To tip a loaded hand truck, the user treads on a lever behind it. Please design that lever, 4,000 a year.

Its pivot axis is the datum, 20 mm above the floor. Two 12 mm pins carry it, reaching from the inside to 124 from the middle plane; washers end at 100 and fixed braces begin at 126. The axle, a 20 mm bar, is 142.5 behind and 110 above. Trodden down, the lever must rest on it, with the foot at least 230 behind the axle. The load is 800 N.

Springs raise it against stops 9.5 ahead of the pivot and 25 above. Their 3.2 mm wire hooks in from the inside, 22 above the pivot. Raised, it must stay ahead of a plane that is 273 behind the pivot at axle height and leans forward by 6.7 degrees: the floor, when the truck lies on its back.

A bent tube gives two legs and a tread in one piece. The legs are 222 apart between centres, which puts them between washers and braces, with a 12.2 mm hole across each for its pin.

Each leg rises 168 and then leans back by 51 degrees for 292. Raised, the tread clears the lying plane by about 8 mm. Trodden down through 39 degrees, the upper legs lie level on the axle and the tread is 256 behind it.

There each leg bears 400 N × 256 mm = 102 N m. S355 tube of 19 × 2.5 has 216 MPa; a 1.2 wall would have 364 and bend.

All four bends have a radius of 70, so one tool makes them. A 4 mm hole in each inner wall takes the spring. The legs end 12 below the pivot, 8 clear of the floor; trodden down, their rear edges swing to about 5 from it. Shoes and axle rub on the tube, so it is zinc plated rather than painted.

The model, in CadQuery:

```python
"""Foot hoop."""

from math import cos, radians, sin
import cadquery as cq

TUBE_D = 19
HEAVY_WALL = 2.5
HOOP_X, HOOP_R, HOOP_SHIN, HOOP_ARM = 111, 70, 168, 292
HOOP_CRANK, HOOP_TAIL = 51, 12  # as far back as still clears the floor when the truck lies on its grips
PIVOT_HOLE = 12.2
HOOK_UP = 22
HOOK_HOLE = 4


def hoop_path():
    """The pivot is the x axis."""
    leg = [(0, -HOOP_TAIL), (0, HOOP_SHIN), (HOOP_ARM * sin(radians(HOOP_CRANK)), HOOP_SHIN + HOOP_ARM * cos(radians(HOOP_CRANK)))]
    points = [(-HOOP_X, *p) for p in leg] + [(HOOP_X, *p) for p in leg[::-1]]
    return cq.Wire.makePolygon([cq.Vector(*p) for p in points]).fillet(HOOP_R)


hoop = (
    cq.Workplane("XY", origin=(-HOOP_X, 0, -HOOP_TAIL))
    .circle(TUBE_D / 2)
    .circle(TUBE_D / 2 - HEAVY_WALL)
    .sweep(hoop_path())
)
pivot = cq.Workplane("YZ").circle(PIVOT_HOLE / 2).extrude(HOOP_X + TUBE_D, both=True)
hook = cq.Workplane("YZ").center(0, HOOK_UP).circle(HOOK_HOLE / 2).extrude(HOOP_X, both=True)

result = hoop.cut(pivot).cut(hook)
```
